A crank ends in a fork, and a steel pin through it makes a hinge. Design the bush that carries one end of the pin in one cheek; each fork has two, and we use twelve a year.

The cheeks' outer faces are 26 mm apart and the gap between them is 14 mm, so each cheek is 6 mm thick. Its hole is 7 mm, with a 0.5 mm chamfer at the outer face, in a rounded end of 13 mm radius. The cheek is printed ABS and must not wear.

The pin is 4 mm in diameter and 26 mm long, centred in the fork. It has to stay in by itself, yet come out from outside with hand tools. The hinge swings slowly through about 125 degrees, dry, with up to 150 N across the pin at each bush.

Acetal runs dry on steel and is turned easily from rod. The 7.08 mm shank is knurled and pressed into the 7 mm hole, so the pin turns in the bush and not in the ABS. It is 5.8 mm long, 0.2 mm short of the gap. The bore is reamed to 4.1 mm, because pressing closes it slightly. Pressure is 150 N / (4 × 5.3 mm) = 7 MPa, low for acetal at this speed.

An 18 mm head, 4 mm high, stops the bush on the cheek and closes the bore. The floor lies 0.5 mm beyond the cheek's face, so the pin floats by 1 mm between two bushes and needs no clip.

A 2 mm hole through the head admits a punch, which drives the pin and the opposite bush out together. Chamfers on the shank and bore guide both as they go in.

The part in CadQuery (millimetres):

```python
"""Large knee bush."""

import cadquery as cq


class LARGE:
    # crank and coupler
    fork_w = 26
    fork_gap = 14
    # knee
    pin = (4, 26)
    bush_d = 7
    button_d = 18
    button_h = 4
    press = 0.08
    punch_d = 2
    bore_lead = 0.5


BUSH_PLAY = 0.1


def bush_outline(s):
    """Corners (radius, z) of the knee's bush, from its button to its lead-in; z = 0 bears on the fork."""
    r, length = (s.bush_d + s.press) / 2, (s.fork_w - s.fork_gap) / 2 - 0.2
    return [
        (s.button_d / 2 - 0.5, -s.button_h),
        (s.button_d / 2, -s.button_h + 0.5),
        (s.button_d / 2, 0),
        (r, 0),
        (r, length - 0.5),
        (r - 0.2, length),
    ]


def bush_floor(s):
    return (s.fork_w - s.pin[1]) / 2 - 0.5


s = LARGE

corners, bore = bush_outline(s), (s.pin[0] + BUSH_PLAY) / 2
end, punch = corners[-1][1], s.punch_d / 2

result = (
    cq.Workplane("XZ")
    .polyline([
        (punch, -s.button_h),
        *corners,
        (bore + s.bore_lead, end),
        (bore, end - s.bore_lead),
        (bore, bush_floor(s)),
        (punch, bush_floor(s)),
    ])
    .close()
    .revolve(360, (0, 0, 0), (0, 1, 0))
)
```
